At each corner of a 400 kg rover, a rocker and an adjustable strut hold the wheel's height. Both pivot between two upright brackets on the side beam. This is one bracket; x runs from the steering axis toward the chassis, z from the ground.

- Rocker pin: 10 mm, at (224, 934). Strut pin: 10 mm, at (466, 934). Each pin passes through both brackets and must run true.
- The beam's aluminium deck, 6 mm thick, has its top at z = 878.5 and reaches from x = 208 to 510.
- The strut, 14 mm thick, rises from its pin to (255, 1004) between the brackets. It is turned with a spanner.
- Worst load on the pair: the rocker pin pulls up with 3.6 kN and outward with 0.9 kN; the strut pin pushes toward the chassis with 1.8 kN.
- Sixteen are needed a year.

Two pins at one height above a flat deck suggest a low plate with two ears. I laser-cut it from 8 mm 6061 and weld its 272 mm foot to the deck.

The rocker pin loads one bracket with 3.7 / 2 = 1.85 kN. Over 10 by 8 mm that is 23 MPa, so the plate needs no bush. Welding would pull the holes out of line, so both are drilled and reamed through the pair afterwards.

The ears have radii of 16 mm round the rocker pin and 14 mm round the strut pin. Between them the edge dips to z = 908 in two 90 mm arcs. That leaves about 54 mm under the middle of the strut for a spanner; a straight edge across the ears would leave less than 20.

The part in FreeCAD (millimetres):

```python
"""Rocker bracket, drawn lying flat: X is x from the steering axis, Y is the height z above the ground, and the thickness is centred on Z = 0."""

import FreeCAD as App
import Part
from FreeCAD import Vector
from math import asin, atan2, cos, dist, pi, sin

ROCKER_PIVOT = (224, 934)
ANCHOR = (466, 934)
PIVOT_D = 10
BRACKET_T = 8
BRACKET_U = (208, 480)
BRACKET_WAIST_Z = 908
BEAM_D = 25
BEAM_Z = (762, 860)
DECK_T = 6
DECK_Z = BEAM_Z[1] + BEAM_D / 2


def belted(circles):
    """The face that a belt encloses round circles (x, y, radius), taken anticlockwise; a negative radius lies outside it."""
    ways = [atan2(b[1] - a[1], b[0] - a[0]) + asin((a[2] - b[2]) / dist(a[:2], b[:2])) for a, b in zip(circles, circles[1:] + circles[:1])]
    arcs = []
    for (x, y, r), start, end in zip(circles, ways[-1:] + ways[:-1], ways):
        sweep = (end - start) % (2 * pi) - 2 * pi * (r < 0)
        arcs.append([Vector(x + r * sin(start + k * sweep), y - r * cos(start + k * sweep), 0) for k in ((0, 0.5, 1) if r else (0,))])
    return joined(arcs)


def joined(arcs):
    """A face from three-point arcs and single points, with lines between them."""
    edges = []
    for arc, following in zip(arcs, arcs[1:] + arcs[:1]):
        if len(arc) > 1:
            edges.append(Part.Arc(*arc).toShape())
        if (arc[-1] - following[0]).Length > 1e-6:
            edges.append(Part.LineSegment(arc[-1], following[0]).toShape())
    return Part.Face(Part.Wire(edges))


foot, (a, b), middle = DECK_Z + DECK_T, BRACKET_U, sum(BRACKET_U) / 2
profile = belted([(a, foot, 0), (b, foot, 0), (*ANCHOR, b - ANCHOR[0]), (middle + 35, BRACKET_WAIST_Z + 90, -90), (middle - 35, BRACKET_WAIST_Z + 90, -90), (*ROCKER_PIVOT, ROCKER_PIVOT[0] - a)])
profile.translate(Vector(0, 0, -BRACKET_T / 2))
p = profile.extrude(Vector(0, 0, BRACKET_T))
for x, y in (ANCHOR, ROCKER_PIVOT):
    p = p.cut(Part.makeCylinder(PIVOT_D / 2, BRACKET_T + 2, Vector(x, y, -BRACKET_T / 2 - 1)))

result = p
Part.show(result)
```
